- This plate carries the switchgear of a machine's control cabinet, about 12 kg, and is wired on a bench before it goes in.
- It must pass through a door opening of 510 x 828.
- Datum: the plate's centre. Four M6 standoffs in the cabinet's back stand at 440 x 760.
- Two DIN rails at heights of +20 and -200, and three wire ducts at +130, -90 and -310. Each has two M4 screws, 430 apart.
- Two servo drives at 60 left and right, and two braking resistors at 170 left and right. Each has two M4 screws, 186 apart, centred at a height of +270.
- An M6 earth stud, welded to the plate's front at 150 right and 375 down. The DIN rails and the resistors' metal cases should be earthed through the plate.
- Dry, inside the cabinet. 60 a year.

With an opening of 510 x 828, a plate of 480 x 800 goes in with about 15 mm to spare on every side, and still leaves 20 mm from the standoff holes to its edges.

I cut it from 4 mm S235 by laser. The thickness comes from the threads: rails, ducts, drives and resistors are screwed on from the front, and nobody can reach a nut behind a plate that is already wired. Four millimetres give an M4 screw more than five turns. There are 18 such threads, ten for rails and ducts and eight for drives and resistors. The four corner holes are 6.6 mm, plain clearance for M6.

The plate is zinc plated instead of painted, so that the rails and the resistors' cases touch bare metal and are earthed through it. The earth stud needs no hole and isn't in the program: it is welded on after cutting and before plating, and without it the plate must not go into service. It stays flat: with 12 kg spread over it and a standoff near each corner, folded edges would add bends and stiffen nothing that needs it.

The part in CadQuery (millimetres):

```python
"""Mounting plate. The origin is the middle of its front face; heights run along y, and the switchgear stands on the +z side."""

import cadquery as cq

CLEAR = {4: 4.5, 5: 5.5, 6: 6.6, 8: 9, 10: 11, 12: 13.5, 16: 17.5}
PANEL_W = 480
PANEL_H = 800
PANEL_T = 4
PANEL_HOLES = (440, 760)
DIN_ZS = (20, -200)
DIN_SCREWS = 430
DUCT_ZS = (130, -90, -310)
SERVO_DRIVE_XS = (-60, 60)
RESISTOR_XS = (-170, 170)
DRIVE_ROW_Z = 270
DRIVE_HOLES = 186


def grid(dx, dy, x=0, y=0):
    """The corners of a rectangle about (x, y); a side of 0 gives two points."""
    return [(x + a, y + b) for a in sorted({-dx / 2, dx / 2}) for b in sorted({-dy / 2, dy / 2})]


PANEL_SCREWS = [p for z in (*DIN_ZS, *DUCT_ZS) for p in grid(DIN_SCREWS, 0, y=z)]
DRIVE_SCREWS = [p for x in (*SERVO_DRIVE_XS, *RESISTOR_XS) for p in grid(0, DRIVE_HOLES, x, DRIVE_ROW_Z)]

plate = (
    cq.Workplane("XY")
    .rect(PANEL_W, PANEL_H)
    .extrude(-PANEL_T)
    .edges("|Z")
    .fillet(5)
)
plate = plate.pushPoints(grid(*PANEL_HOLES)).hole(CLEAR[6])
plate = plate.pushPoints(PANEL_SCREWS + DRIVE_SCREWS).hole(4)

result = plate
```
